The last gear of a pad drive in a window cleaning robot turns a pad at 65 rpm with 1.6 N m, and 2.4 N m at a stall, in grease. Heights are from the glass: its shaft has a hexagon, 10 mm across flats, from Z 33 to 41.2 above a 13 mm flange, and a 12-tooth pinion of module 1.25, 20° pressure angle and +0.4 profile shift drives it 4.5 to 1 from 41.4 mm away, with teeth from Z 35.7 to 43.7. A worm wheel's rim turns under it up to Z 35.7, from 20.9 mm off the shaft's axis outward; above it a lid has a bearing's seat down to Z 41.7 within 10 mm of the axis, ribs down to Z 42 within 28.7 mm and a lip at Z 44.2 farther out. Each robot has two, so 200,000 are made a year.

The ratio asks for 54 teeth. They have a profile shift of -0.4, which balances the pinion's and keeps the normal centre distance, with 0.15 mm to spare.

At a stall the teeth carry 2.4 / 0.0338 = 71 N. Over a face of 7.3 mm, with a form factor near 0.32, that is 71 / (7.3 x 1.25 x 0.32) = 24 MPa at the root, which moulded PA6 bears in grease. That form factor counts on the fillet of 0.4 mm at the tooth roots: with sharp corners there, the factor would fall to 0.29 and the stress would rise to 27 MPa, with a notch on top. The fillet rises less than 0.4 mm from the root circle, and so clears the pinion's tips, which stay 0.46 mm off it. The corners where the web meets the rim, the hub and the ribs would be notches too, and have fillets of 0.5 mm; those where the ribs run into the rim and the hub have 1 mm.

The neighbours shape the section. The rim runs from Z 36.4 to 43.7, 0.7 mm above the worm wheel and 0.5 mm below the lip. The 2 mm web lies lower than the rim's top, at Z 41.2, so the lid's ribs reach into the dish. The hub goes on down to Z 33, inside the worm wheel's reach, and so gets 8.2 mm of hexagon. That hexagon carries the torque; a press of 0.08 mm only takes out play. Six ribs under the web stiffen the rim.

CAD program (CadQuery, mm):

```python
"""Output gear."""

import math
import cadquery as cq

WALL = 2
DRAFT = 0.6  # ribs and hub
RIB = 1.3
LEAD_IN = 0.3
CORNER_R, ROOT_R = WALL / 2, WALL / 4  # where the ribs run into the rim and the hub, and where the web meets all three
PRESSURE_ANGLE, BACKLASH = 20, 0.15
SPUR_MODULE = 1.25
GEAR_TEETH = 54
SPUR_SHIFT = 0.4
TOOTH_ROOT_R = 0.4  # the teeth's strength counts on it
IDLER_ANGLE = 155
GEAR_Z, GEAR_RIM_R, GEAR_HUB_D, GEAR_HUB_Z, GEAR_RIBS = (36.4, 43.7), 29.5, 15.5, (33, 41.2), 6
GEAR_FLATS = 10
GEAR_PRESS = 0.08


def tan(degrees):
    return math.tan(math.radians(degrees))


def polar(radius, degrees):
    return radius * math.cos(math.radians(degrees)), radius * math.sin(math.radians(degrees))


def turned(*points):
    """A body of revolution about Z from (radius, height) points."""
    return cq.Workplane("XZ").polyline(points).close().revolve(360, (0, 0, 0), (0, 1, 0))


def toothed_rim(module, teeth, hole_r, z, height, shift=0.0, thinner=0.0, first=0.0):
    """A toothed rim, with a tooth at the angle first."""
    angle = math.radians(PRESSURE_ANGLE)
    pitch_r, step = module * teeth / 2, 360 / teeth
    base_r, root_r, tip_r = pitch_r * math.cos(angle), pitch_r + (shift - 1.25) * module, pitch_r + (shift + 1) * module
    thickness = math.pi * module / 2 + 2 * shift * module * math.tan(angle) - thinner
    radii = (root_r, 0.6 * root_r + 0.4 * tip_r, tip_r)

    def involute(r):
        a = math.acos(min(base_r / r, 1))
        return math.tan(a) - a

    def half(r):
        return math.degrees(thickness / (2 * pitch_r) + involute(pitch_r) - involute(r))

    def flank(k, side):
        return [polar(r, first + k * step + side * half(r)) for r in radii]

    outline = cq.Workplane("XY", origin=(0, 0, z)).moveTo(*flank(0, -1)[0])
    for k in range(teeth):
        rise, fall = flank(k, -1), flank(k, 1)
        if k > 0:
            outline = outline.lineTo(*rise[0])
        outline = outline.threePointArc(rise[1], rise[2]).lineTo(*fall[2]).threePointArc(fall[1], fall[0])
    return (
        outline.close()
        .circle(hole_r)
        .extrude(height)
        .edges("|Z")
        .filter(lambda e: abs(math.hypot(e.Center().x, e.Center().y) - root_r) < 0.01)
        .fillet(TOOTH_ROOT_R)
    )


def hexagon(flats, z):
    return cq.Workplane("XY", origin=(0, 0, z)).polygon(6, flats / math.cos(math.radians(30)))


def gear_bays():
    """The pockets between the ribs under the web."""
    plan = cq.Sketch().circle(GEAR_RIM_R).circle(GEAR_HUB_D / 2 + 0.1, mode="s")
    for k in range(GEAR_RIBS // 2):
        plan = plan.rect(4 * GEAR_RIM_R, RIB, angle=k * 360 / GEAR_RIBS, mode="s")
    plan = plan.vertices().fillet(CORNER_R)
    return (
        cq.Workplane("XY", origin=(0, 0, GEAR_Z[0]))
        .placeSketch(plan)
        .extrude(GEAR_HUB_Z[1] - WALL - GEAR_Z[0], taper=DRAFT)
        .faces(">Z")
        .edges()
        .fillet(ROOT_R)
    )


def make_output_gear():
    (foot, top), (hub, web), rim = GEAR_Z, GEAR_HUB_Z, GEAR_RIM_R
    gear = (
        turned((0, foot), (rim + 1.5, foot), (rim + 1.5, top), (rim, top), (rim - 0.1, web), (0, web))
        .edges(cq.selectors.NearestToPointSelector((0, 0, web)))
        .fillet(ROOT_R)
    )
    hub_root = web - WALL
    hub_root_r = GEAR_HUB_D / 2 + (hub_root - hub) * tan(DRAFT)
    gear = gear.union(turned((0, hub), (GEAR_HUB_D / 2, hub), (hub_root_r, hub_root), (0, hub_root)))
    gear = gear.cut(gear_bays())

    gear = gear.cut(hexagon(GEAR_FLATS - GEAR_PRESS, hub).extrude(web - hub))
    gear = gear.cut(hexagon(GEAR_FLATS + 2 * LEAD_IN, hub).extrude(1.5 * LEAD_IN, taper=45))

    teeth = toothed_rim(
        SPUR_MODULE, GEAR_TEETH, rim + 1, foot, top - foot, -SPUR_SHIFT, BACKLASH / 2, first=IDLER_ANGLE + 180 / GEAR_TEETH
    )
    return gear.union(teeth)


result = make_output_gear()
```
